- Joins a bought swivel castor to the chassis floor of an indoor robot.
- Heights are from the ground, plan positions from the swivel axis; mm.
- Castor: 74 high to the top of its 60 x 60 plate; four M6 bolts from below on a 48 x 48 square. The wheel trails 23 and swings all round, its top at height 50.
- Chassis floor: underside at height 60.5, with an opening 82 along the robot by 68 across. Four M3 screws come from below at 98 x 44.
- Load: up to 160 N upward at the wheel, in any swivel position.
- Volume: 150 a year.

The castor is 13.5 mm taller than the floor's underside, so the bracket is a hat that rises through the opening and seats the plate at 74 mm. Its feet lie under the floor. The wheel trails 23 mm and the legs are 38 mm from the axis, so both feet always press upward and the screws don't carry the weight.

It is laser cut and folded from 2 mm 5052. The top is 76 x 66 mm. In the worst position one leg takes 160 x (38 + 23) / 76 = 128 N. It stands 14 mm from the bolts, where the holes leave a section of 32 mm³, so that is about 55 MPa.

The legs stand 3 mm inside the opening's edges, which clears the 2 mm radius at the foot of each fold. The M6 holes are 8.7 mm, for pressed-in nuts, so the castor's bolts need no spanner above the plate. The feet have plain 3.4 mm holes.

The model, in build123d:

```python
"""Castor bracket. A hat that rises through the tray's floor; the castor's plate seats on z = 0."""

import math
from build123d import *

SKIN = 1.5  # shell, deck and light brackets; a fold's inside radius is one thickness
PLATE = 2  # tray, battery covers, castor bracket, struts and handles
CLEAR = {2: 2.4, 3: 3.4, 4: 4.5, 5: 5.5}  # clearance hole for each screw size
CLINCH = {3: (4.2, 6.3, 1.5), 4: (5.4, 7.9, 2), 6: (8.7, 11, 4)}  # self-clinching nut: hole, body, height
SKIRT_LOW = 62.5
CASTOR_HEIGHT = 74
CASTOR_BOLTS = 48
BRACKET_HALF, BRACKET_LENGTH, BRACKET_FOOT, BRACKET_SCREWS = 38, 66, 18, (98, 44)  # castor bracket


def meet(a, b, c):
    """The point that three planes share."""
    (p, q, r), (i, j, k) = [s.z_dir for s in (a, b, c)], [s.z_dir.dot(s.origin) for s in (a, b, c)]
    return (q.cross(r) * i + r.cross(p) * j + p.cross(q) * k) / p.dot(q.cross(r))


def level(z):
    return Plane.XY.offset(z)


def wall(plane, *bounds):
    """The corners of a flat wall in a plane, which the other planes bound in turn."""
    return [meet(plane, a, b) for a, b in zip(bounds, bounds[1:] + bounds[:1])]


def strip(profile, half):
    """The walls of a strip that runs along a profile of (x, z) and reaches half to each side."""
    return [[Vector(a[0], -half, a[1]), Vector(b[0], -half, b[1]), Vector(b[0], half, b[1]), Vector(a[0], half, a[1])] for a, b in zip(profile, profile[1:])]


def sides(corners):
    return list(zip(corners, corners[1:] + corners[:1]))


def normal(corners):
    return sum((a.cross(b) for a, b in sides(corners)), Vector()).normalized()


def shared_edge(first, second):
    """The numbers of the edges along which two walls meet, or None."""
    for i, (a, b) in enumerate(sides(first)):
        way = (b - a).normalized()
        for j, (c, d) in enumerate(sides(second)):
            low, high = sorted((p - a).dot(way) for p in (c, d))
            if all((p - a).cross(way).length < 1e-3 for p in (c, d)) and min(high, (b - a).length) - max(low, 0) > 1:
                return i, j


def folded(out, *walls, t=SKIN):
    """One sheet, t thick behind the walls' faces. The first wall looks toward out; each further one is bent from an earlier one that it meets."""
    walls = [w if k or normal(w).dot(Vector(out)) > 0 else w[::-1] for k, w in enumerate(walls)]
    setback, bends = {}, []
    for k in range(1, len(walls)):
        parent = next(p for p in range(k) if shared_edge(walls[p], walls[k]))
        i, j = shared_edge(walls[parent], walls[k])
        (a, b), (c, d) = sides(walls[parent])[i], sides(walls[k])[j]
        if (b - a).dot(d - c) > 0:
            walls[k] = walls[k][::-1]
            i, j = shared_edge(walls[parent], walls[k])
        angle = -normal(walls[parent]).get_signed_angle(normal(walls[k]), a - b)
        radius = 2 * t if angle > 0 else t
        setback[parent, i] = setback[k, j] = radius * math.tan(math.radians(abs(angle)) / 2)
        bends.append((parent, i, k, j, angle, radius))
    flats = []
    for k, corners in enumerate(walls):
        face = Plane(corners[0], z_dir=normal(corners))
        edges = [Plane(a, z_dir=face.z_dir.cross(b - a)).offset(setback.get((k, i), 0)) for i, (a, b) in enumerate(sides(corners))]
        flats.append(wall(face, edges[-1], *edges[:-1]))
    solids = [Solid.extrude(Face(Wire.make_polygon(corners)), normal(corners) * -t) for corners in flats]
    for parent, i, k, j, angle, radius in bends:
        (a, b), n = sides(flats[parent])[i], normal(flats[parent])
        way = (b - a).normalized()
        low, high = sorted((p - a).dot(way) for p in sides(flats[k])[j])
        p, q = a + way * max(low, 0), a + way * min(high, (b - a).length)
        axis = Axis(p - n * math.copysign(radius, angle), way * math.copysign(1, angle))
        solids.append(Solid.revolve(Face(Wire.make_polygon([p, q, q - n * t, p - n * t])), abs(angle), axis))
    return solids[0].fuse(*solids[1:], tol=1e-4)


def cut_through():
    """Cuts every waiting sketch through the sheet that it lies on."""
    extrude(amount=PLATE + 0.1, both=True, mode=Mode.SUBTRACT)


drop, toe = SKIRT_LOW - PLATE - CASTOR_HEIGHT, BRACKET_HALF + BRACKET_FOOT
profile = [(-toe, drop), (-BRACKET_HALF, drop), (-BRACKET_HALF, PLATE), (BRACKET_HALF, PLATE), (BRACKET_HALF, drop), (toe, drop)]
with BuildPart() as bracket:
    add(folded((0, 0, 1), *strip(profile, BRACKET_LENGTH / 2), t=PLATE))
    with BuildSketch():
        with GridLocations(CASTOR_BOLTS, CASTOR_BOLTS, 2, 2):
            Circle(CLINCH[6][0] / 2)
    with BuildSketch(level(drop)):
        with GridLocations(*BRACKET_SCREWS, 2, 2):
            Circle(CLEAR[3] / 2)
    cut_through()

result = bracket.part
```
